Over the main switch of a combat robot, the 3 mm lid has a 58 mm round inspection opening that must be closed during a fight. Two M5 threads lie in the lid on opposite sides of the opening, 76 mm apart. At right angles to them are two 8 mm holes, also 76 mm apart, and a hex key of 5 mm across flats must reach the switch through one of them while the cover is on. The robot also drives upside down, so nothing may stand more than 11 mm above the lid. Weapons may scrape across it. One is needed a year.

A flat disc closes a round opening with the least to catch a blade. It is 92 mm across, so it overlaps the lid by 17 mm all round, and 5 mm thick, less than half the height allowed. I laser-cut it from 6061-T6.

The two M5 holes are countersunk, because a raised head would be the first thing a weapon shears off. The sunk heads take 2.9 mm of the thickness and leave 2.1 mm below. Two 8 mm holes match those in the lid. The key, 5.8 mm over its corners, needs just one, but a second makes the disc symmetrical, so it fits either way round. Tumbling takes off the sharp edges.

The part in CadQuery (millimetres):

```python
"""Lid cap. Covers the inspection hole over the main switch, whose key goes through one of the two 8 mm holes."""

import cadquery as cq

CLEAR = {3: 3.4, 4: 4.5, 5: 5.5, 6: 6.6, 8: 9, 10: 11}  # ISO 273 clearance holes
SUNK_HEAD = {4: 8.96, 5: 11.2, 6: 13.44, 8: 17.92}  # ISO 10642 heads
CAP_D = 92
CAP_T = 5
CAP_PCD = 76
CAP_KEY_HOLE = 8

cap = (
    cq.Workplane("XY")
    .circle(CAP_D / 2)
    .extrude(CAP_T)
    .faces(">Z")
    .workplane(origin=(0, 0, CAP_T))
    .polarArray(CAP_PCD / 2, 0, 360, 2)
    .cskHole(CLEAR[5], SUNK_HEAD[5], 90)
    .faces(">Z")
    .workplane(origin=(0, 0, CAP_T))
    .polarArray(CAP_PCD / 2, 90, 360, 2)
    .hole(CAP_KEY_HOLE)
)

result = cap
```
